Three steel pins, 6 mm in diameter, guide a small lifting plate up and down inside a serving robot. Each pin needs a bearing, so 300 a year.

The housing is an aluminium post with a bore of 9.05 mm, 32 mm deep. The bore's shoulder closes the top and a flat plate closes the bottom, each with a 7 mm hole for the pin. The pin always passes right through.

Stroke is 12 mm at about 10 mm/s, a few hundred times a day. When someone pulls on one side of the mechanism, the lifting plate tilts with about 4 N m, shared by the three pins. A person must be able to push the mechanism back by hand, so friction has to be very low. There is open food below, which rules out oil and grease.

Low friction with no lubricant points to PTFE. Its weakness is creep under pressure, so I check that first. Each bush takes 1.3 N m of tilt. With the pressure centred about 21 mm apart near its ends, that is 62 N at each end, or roughly 1 MPa over 6 x 10 mm, which PTFE stands for the moment that a pull lasts.

That is why the bush uses the full 32 mm of the bore; a short one would see much higher pressure. It also fills the space between shoulder and plate, so nothing else has to hold it.

It is made on the lathe from ground 9 mm rod, which slips into the 9.05 mm bore, then drilled and reamed to 6.15 mm. The 0.15 mm of play keeps three parallel pins from binding. One end has 0.3 mm chamfers on bore and outside.

CAD program (build123d, mm):

```python
"""Guide bush. Lies between its bore's shoulder and the hub plate, and runs dry."""

from build123d import *

GUIDE_D = 6
GUIDE_PLAY = 0.15
GUIDE_BUSH = (9, 32)


def half_section(*points):
    """A turned outline through (radius, z); a third number chamfers that corner."""
    path = []
    for before, here, after in zip(points[-1:] + points[:-1], points, points[1:] + points[:1]):
        corner = Vector(here[:2])
        path += [corner + (Vector(p[:2]) - corner).normalized() * here[2] for p in (before, after)] if len(here) > 2 else [corner]
    with BuildSketch(Plane.XZ) as sketch:
        with BuildLine():
            Polyline(*path, close=True)
        make_face()
    return sketch.sketch


bore, outside, length = (GUIDE_D + GUIDE_PLAY) / 2, GUIDE_BUSH[0] / 2, GUIDE_BUSH[1]
with BuildPart() as bush:
    revolve(half_section((bore, 0, 0.3), (outside, 0, 0.3), (outside, length), (bore, length)), Axis.Z)

result = bush.part
```
